- One of two outer arms in a scissor lift rated for 3,000 kg.
- Datum: upper pivot axis. The centre pivot is at 1040 mm and the lower roller axis at 2080 mm, all parallel and in line.
- Upper and centre pivots: bronze bushes, 36 mm outside and 50 mm long, pressed in. Lower end: a 36 mm stud, pressed in.
- Load at full payload: 9 kN down at the upper end, 9 kN down at the roller and 18 kN up at the centre.
- A 60 mm square tube, welded on at 280 mm, joins the two arms.
- The inner arm's face is 55 mm from this arm's middle plane; 30 mm must stay free for fingers.
- The lift's floor is 50 mm below the roller axis.
- 120 a year.

The arm works as a beam balanced on its centre pivot, so bending peaks exactly where the bore weakens it: 9 kN x 1040 mm = 9.4 kN m.

Finger room limits the thickness to 50 mm, which also suits the bush length. The floor limits the half-height to 50 mm; 45 mm leaves 5 mm clear. The bored 90 x 50 section has a modulus of 63,200 mm³, so the stress is 148 MPa. S355 keeps a factor above two at this thickness.

The outline is a straight bar with full-round ends, flame-cut from plate. All three bores are 36 mm, so one boring tool in one set-up finishes them in line and at the right distances.

Tapering the ends would save weight but add cutting, and the lift has no need of it.

The part in OpenSCAD (millimetres):

```openscad
// Outer arm.

$fn = 96;

SCISSOR_L = 2080;
SCISSOR_H = 90;
SCISSOR_T = 50;
BUSH_D = 36;

module scissor_arm(middle) {
    rotate([90, 0, 90])
        linear_extrude(SCISSOR_T, center = true)
            difference() {
                hull()
                    for (y = [0, SCISSOR_L])
                        translate([y, 0]) circle(d = SCISSOR_H);

                for (y = [0, SCISSOR_L])
                    translate([y, 0]) circle(d = BUSH_D);

                translate([SCISSOR_L / 2, 0]) circle(d = middle);
            }
}

scissor_arm(BUSH_D);
```
